Protective earth wires need a sound connection point on our etcher's powder-coated cabinet. There are three points per machine: two on frame posts of 2.5 mm steel wall, one on the inside of the rear door, which is 1.5 mm steel sheet. Wires are 4 or 16 mm², each ending in a ring lug for M6, 1.5 mm thick. An M6 x 10 cap screw, head 10 mm across and 6 high, clamps the lug.

Measured from the surface that carries the point, there are 20.5 mm to the opposite face where door and post meet. The screw head must stay clear of that face with the door shut. The contact must stay metal to metal, and the screw must bear being undone for service. With 20 machines a year, we need 60.

Neither wall gives a thread that bears being undone for service: 2.5 mm of post is only two and a half turns of M6, and the door sheet less. So I add a small round boss in S235, which can be welded to both the post and the door. It is turned and tapped from bright bar.

It is 10 mm high. The screw passes 1.5 mm of lug and enters 8.5 mm, more than one diameter of thread, and ends 1.5 mm short of the wall behind. Boss, lug and head together stand 17.5 mm high, which leaves 3 mm in the 20.5 mm gap behind the door.

The diameter of 14 mm leaves 4 mm of steel round the thread and a seat wider than the 10 mm screw head. The M6 thread runs right through. The end face is masked during powder coating, so the lug lies on bare steel.

The part in CadQuery (millimetres):

```python
"""Earth boss."""

import cadquery as cq

EARTH_BOSS_D = 14
EARTH_BOSS_H = 10

# its face is left bare
result = (
    cq.Workplane("XY")
    .circle(EARTH_BOSS_D / 2)
    .extrude(EARTH_BOSS_H)
    .faces(">Z")
    .edges()
    .chamfer(0.5)
    .faces(">Z")
    .workplane()
    .hole(6)  # M6
)
```
